The turret of a sack-stacking robot needs a bracket for its spring balancer, a can 300 mm across and 330 over its trunnion faces that reaches 404 behind and 252 ahead of the trunnions, and above it for the pin of a levelling link. Measured from the turning axis (x forward, y left) and the turret's underside, a flat upright seat lies at y = 5, from x = -310 (-257 at its foot) to -90 and z = 165 to 395; the trunnions' axis is at x = -225, z = 460, centred on y = 205; and the link's pin, in an eye 108 across and 60 wide, with a bearing cap of 10 mm on its right face, is at x = -150, z = 795 in that same middle plane. A hanger for the 44 mm cable conduit is screwed to the bracket's left side, against a face at y = 407, with two M8 screws at x = -120 and -84, z = 372; it holds the conduit at y = 371, z = 165. The can tilts from 19° below to 23° above level and pulls forward with up to 22.7 kN, the link pushes and pulls with 5 kN, and 300 brackets are needed a year for dusty plants.

The balancer pulls 200 mm out from the seat, which twists the bracket with 22.7 × 0.2 = 4.5 kN m, and both trunnions must stay in line. I cast it in ductile iron as a ring round the can: near cheek, roof, far cheek and a sill below. Without the sill, the far cheek would hang from the roof alone.

The cheeks are 32 mm thick and 336 apart, 3 mm clear of each trunnion face. Front and rear are open, so that the can tilts freely. The sill is 84 mm high and cored hollow, with walls of about 15 mm, which avoids a heavy block of iron. A fork on the roof, with a slot of 82 mm, takes the link's eye.

Both trunnion seats are bored in line, and so are the fork's cheeks. Seven M16 screws hold the near cheek to the seat, and two 12 mm pins locate it.

The part in CadQuery (millimetres):

```python
"""Arch."""

import math
import cadquery as cq


def polar(r, angle, centre=(0, 0)):
    return (centre[0] + r * math.cos(math.radians(angle)), centre[1] + r * math.sin(math.radians(angle)))


def circle_of(d, count, start=0, centre=(0, 0)):
    return [polar(d / 2, start + 360 * k / count, centre) for k in range(count)]


def moved(points, by):
    return [(x + by[0], y + by[1]) for x, y in points]


def corners(w, h, centre=(0, 0)):
    return [(centre[0] + i * w / 2, centre[1] + j * h / 2) for i, j in ((1, 1), (-1, 1), (-1, -1), (1, -1))]


def rounded_box(w, h, r, centre=(0, 0)):
    return [(x, y, r) for x, y in corners(w - 2 * r, h - 2 * r, centre)]


SHOULDER = J2_X, J2_Z = 400, 460  # shoulder axis on the turret
REAR_LEVER = (-550, 335)  # from the shoulder axis to the levelling link's pin
TRUNNION = (-225, J2_Z)  # balancer's pivot on the turret
LINK_Y = 205
DRAFT = 2
STOCK = 3  # machining allowance of the castings
EDGE_BREAK = 0.5  # the chamfer on cut edges that a hand meets
TIP_OFF = 1
PITCH = {3: 0.5, 4: 0.7, 5: 0.8, 6: 1, 8: 1.25, 10: 1.5, 12: 1.75, 16: 2, 20: 2.5}
ARCH_BOLTS = [(-235, 196), (-120, 196), *((x, z) for x in (-272, -120) for z in (278, 360)), (-200, 360)]
ARCH_DOWELS = [(-240, 318), (-160, 318)]
EYE_D = 108
PIN_FLANGE_D = 88
PIN_HOLES = circle_of(70, 6)
PIN_NECK_D = 52
FORK_BORE = 50
FORK_RECESS = 8
ARCH = [(-225, J2_Z, 100), (-95, 352, 32), (-52, 400, 28), (-55, 722, 25), (-248, 722, 25), (-330, 610, -58)]
ARCH_SILL = [(-240, 191, 25), (-115, 191, 25), (-115, 400, 25), (-274, 420, 25), (-274, 262, 25)]  # a box under the can, which closes the arch to a ring
SILL_LOW, SILL_TOP, SILL_R, SILL_INNER_R = 166, 250, 150, 90
SILL_AT, SILL_ROOM, SILL_ROOM_Y, SILL_CORE_HOLE = (-178, 209), (144, 54), (60, 290), 48
SILL_RIB = [(-256, 180, 8), (-230, 180, 8), (-250, 238, 8), (-292, 238, 8)]
SILL_EDGE = [(ARCH_SILL[4][0], 392, 25), ARCH_SILL[4], *ARCH_SILL[:2], (ARCH_SILL[1][0], 321, 25)]  # where it stands clear of the cheek
ARCH_W, ARCH_ROOM, ARCH_TOP, ARCH_R, ARCH_DRAFT = 400, 336, 717, 85, 1.2
LOW_PIN = (J2_X + REAR_LEVER[0], J2_Z + REAR_LEVER[1])
ARCH_LUG = [(*LOW_PIN, 58), (-205, 738, 14), (-95, 738, 14)]
LUG_Y, LUG_SLOT = (112, 305), (159, 241)
ARCH_HOLES = [(x, 600) for x in (-108, -165, -222)]
HANGER_SCREWS = [(-120, 372), (-84, 372)]


def belt_edges(circles, grow=0):
    """The runs and arcs, in turn, of a belt laid anticlockwise round circles (x, y, r); with a negative r it passes on the hollow side."""
    circles = [(x, y, r + grow) for x, y, r in circles]
    runs = []
    for (x0, y0, r0), (x1, y1, r1) in zip(circles, circles[1:] + circles[:1]):
        way = math.atan2(y1 - y0, x1 - x0) - math.asin((r1 - r0) / math.hypot(x1 - x0, y1 - y0))
        out = cq.Vector(math.sin(way), -math.cos(way), 0)
        runs.append((cq.Vector(x0, y0, 0) + out * r0, cq.Vector(x1, y1, 0) + out * r1))
    edges = []
    for (a, b), (c, _) in zip(runs, runs[1:] + runs[:1]):
        edges += [cq.Edge.makeLine(a, b), cq.Edge.makeTangentArc(b, (b - a).normalized(), c)]
    return edges


def belt(plane, circles, grow=0):
    return cq.Wire.assembleEdges(belt_edges(circles, grow)).moved(cq.Location(plane))


def side(y):
    """The plane of a side view at y; its x and y are the part's x and z."""
    return cq.Plane.named("XZ", (0, y, 0))


def slab(circles, y0, y1, parting=None, edge=(0, 0), draft=DRAFT):
    """A side outline from y0 to y1, at full size on the parting and drafted away from it."""
    parting = (y0 + y1) / 2 if parting is None else parting
    levels = [y0, parting, y1] if y0 < parting < y1 else [y0, y1]
    wires = [belt(side(y), circles, -abs(y - parting) * math.tan(math.radians(draft))) for y in levels]
    body = cq.Workplane(obj=cq.Solid.makeLoft(wires, True))
    for end, radius in zip(("<Y", ">Y"), edge):
        if radius:
            body = body.faces(end).edges().fillet(radius)
    return body


def turned(profile, at=(0, 0), y=0, way=1):
    """A body of revolution along the part's y, from points (r, height); way is the sense of the height."""
    return (
        cq.Workplane("XY", origin=(at[0], y, at[1]))
        .polyline([(r, way * h) for r, h in profile])
        .close()
        .revolve(360, (0, 0, 0), (0, 1, 0))
    )


def boss(d, y0, y1, at, parting, draft=DRAFT):
    """A round cast boss along the part's y, of diameter d on the parting."""
    r0, r1 = (d / 2 - abs(y - parting) * math.tan(math.radians(draft)) for y in (y0, y1))
    return turned([(0, y0), (r0, y0), (d / 2, parting), (r1, y1), (0, y1)], at)


def left(y):
    return (y, 1)


def right(y):
    return (y, -1)


def cut(body, face, points, profile):
    for at in points:
        body = body.cut(turned(profile, at, *face))
    return body


def point_of(d):
    return d / 2 / math.tan(math.radians(70))


def faced(body, face, at, w, h, above=12):
    """Mills a w by h patch down to the face."""
    y, way = face
    cutter = cq.Workplane("XY").box(w, above, h).edges("|Y").fillet(11)
    return body.cut(cutter.translate((at[0], y + way * above / 2, at[1])))


def broken_round(body, y, points, stretch):
    """Breaks the edge along a stretch of a belt round the circles (x, y, r)."""
    path = cq.Wire.assembleEdges(belt_edges(points, TIP_OFF)[stretch])
    wires = [
        path.offset2D(r)[0].moved(cq.Location(side(y - (r - EDGE_BREAK - TIP_OFF))))
        for r in (0.2, 2 * TIP_OFF)
    ]
    return body.cut(cq.Workplane(obj=cq.Solid.makeLoft(wires, True)))


def drilled(body, face, points, d, depth):
    return cut(body, face, points, [(0, -depth - point_of(d)), (d / 2, -depth), (d / 2, 0), (0, 0)])


def reamed(body, face, points, d, depth):
    pilot = (d - 0.3) / 2
    return cut(body, face, points, [(0, -depth - point_of(2 * pilot)), (pilot, -depth), (d / 2, -depth), (d / 2, -0.5), (d / 2 + 0.5, 0), (0, 0)])


def tap_drill(size):
    return round(size - PITCH[size], 1)


def tapped(body, face, points, size, depth):
    core, floor = tap_drill(size) / 2, depth + 3 * PITCH[size]
    return cut(body, face, points, [(0, -floor - point_of(2 * core)), (core, -floor), (core, -depth), (size / 2, -depth), (size / 2, 0), (0, 0)])


def arch_section(w, z0, z1, r, near_r, far_r):
    """The arch's cross-section, drawn out along x; near_r and far_r round its lower corners."""
    near, far = LINK_Y - w / 2, LINK_Y + w / 2
    outline = [(far - r, z1 - r, r), (near + r, z1 - r, r), (near + near_r, z0 + near_r, near_r), (far - far_r, z0 + far_r, far_r)]
    wire = belt(cq.Plane.named("YZ", (-500, 0, 0)), outline)
    return cq.Workplane(obj=cq.Solid.extrudeLinear(wire, [], cq.Vector(700, 0, 0)))


def arch_outside():
    y0, y1 = LINK_Y - ARCH_W / 2, LINK_Y + ARCH_W / 2
    arch = (
        slab(ARCH, y0 - STOCK, y1, LINK_Y, (0, 8), ARCH_DRAFT)
        .union(slab(ARCH_SILL, y0 - STOCK, y1 - 4, LINK_Y, draft=ARCH_DRAFT))
        .intersect(arch_section(ARCH_W + 10, SILL_LOW - 5, ARCH_TOP + 36, ARCH_R, 2, SILL_R))
        .union(slab(SILL_RIB, LINK_Y - 12, LINK_Y + 12, edge=(4, 4)))
    )
    # the trunnion's boss, with a fillet round its root
    r, low, high = 176 / 2, y1 - 20, y1 + 10
    tip = r - (high - low) * math.tan(math.radians(3))
    profile = (
        cq.Sketch()
        .polygon([(0, low), (r, low), (tip, high), (0, high), (0, low)])
        .vertices("not <X")
        .fillet(7)
    )
    trunnion = (
        cq.Workplane("XY", origin=(TRUNNION[0], 0, TRUNNION[1]))
        .placeSketch(profile)
        .revolve(360, (0, 0, 0), (0, 1, 0))
    )
    arch = (
        arch.union(trunnion)
        .edges(cq.selectors.NearestToPointSelector((TRUNNION[0], y1, TRUNNION[1])))
        .fillet(8)
    )
    hanger = ((HANGER_SCREWS[0][0] + HANGER_SCREWS[1][0]) / 2, HANGER_SCREWS[0][1])
    return (
        arch.union(slab(rounded_box(76, 40, 14, hanger), y1 - 10, y1 + 2 + STOCK, y1 - 10))
        .union(slab(ARCH_LUG, *LUG_Y, LINK_Y, (8, 8)))
    )


def arch_cores():
    room = arch_section(ARCH_ROOM, SILL_TOP, ARCH_TOP, ARCH_R - 35, SILL_INNER_R, SILL_INNER_R).intersect(
        slab(rounded_box(420, 600, 20, (-175, 490)), 0, 410, LINK_Y)
    )
    slot = slab(rounded_box(230, 140, 12, (LOW_PIN[0], LOW_PIN[1] + 24)), *LUG_SLOT, LINK_Y).union(
        boss(EYE_D + 14, *LUG_SLOT, LOW_PIN, LINK_Y)
    )
    sill = slab(rounded_box(*SILL_ROOM, 16, SILL_AT), *SILL_ROOM_Y, LINK_Y, (8, 8), 0.5).union(
        boss(SILL_CORE_HOLE, -50, 430, SILL_AT, LINK_Y, 1.2)
    )
    return [room, slot, sill]


def pin_seat(body, face, at, bore, depth):
    """The recess, screw holes and bore for the flange and neck of a pin."""
    r = (PIN_FLANGE_D + 2) / 2
    body = cut(body, face, [at], [(0, 0), (r, 0), (r, 16), (0, 16)])
    body = cut(body, face, [at], [(0, -depth), (bore / 2, -depth), (bore / 2, -1), (bore / 2 + 1, 0), (0, 0)])
    return tapped(body, face, moved(PIN_HOLES, at), 6, 15)


def fork_seat(body, sides, at):
    """Both cheeks of a fork are bored in line."""
    body = drilled(body, left(sides[1]), [at], FORK_BORE - 0.5, sides[1] - sides[0] + 2)
    return pin_seat(body, left(sides[1] - FORK_RECESS), at, FORK_BORE, sides[1] - sides[0] - FORK_RECESS + 1)


def make_arch():
    y0, y1 = LINK_Y - ARCH_W / 2, LINK_Y + ARCH_W / 2
    arch = arch_outside()
    for core in arch_cores():
        arch = arch.cut(core)
    arch = drilled(arch, left(y1 + 14), [TRUNNION], PIN_NECK_D - 0.5, ARCH_W + 20)
    arch = pin_seat(arch, left(y1), TRUNNION, PIN_NECK_D, ARCH_W + 1)
    arch = fork_seat(arch, LUG_Y, LOW_PIN)
    arch = faced(arch, left(y1 + 2), (-102, 368), 96, 56)
    arch = tapped(arch, left(y1 + 2), HANGER_SCREWS, 8, 14)
    arch = tapped(arch, left(y1), ARCH_HOLES, 12, 18)
    arch = faced(arch, right(y0), (-178, 435), 330, 570)
    lean = ARCH_W / 2 * math.tan(math.radians(ARCH_DRAFT))  # what the draft takes off the outline at the milled face
    for outline, stretch in (([ARCH_SILL[1], *ARCH[1:], ARCH[0]], slice(2, -2)), (SILL_EDGE, slice(-3))):
        arch = broken_round(arch, y0, [(x, z, r - lean) for x, z, r in outline], stretch)
    arch = tapped(arch, right(y0), moved(PIN_HOLES, TRUNNION), 6, 15)
    arch = tapped(arch, right(y0), ARCH_BOLTS, 16, 36)
    return reamed(arch, right(y0), ARCH_DOWELS, 12, 18)


result = make_arch()
```
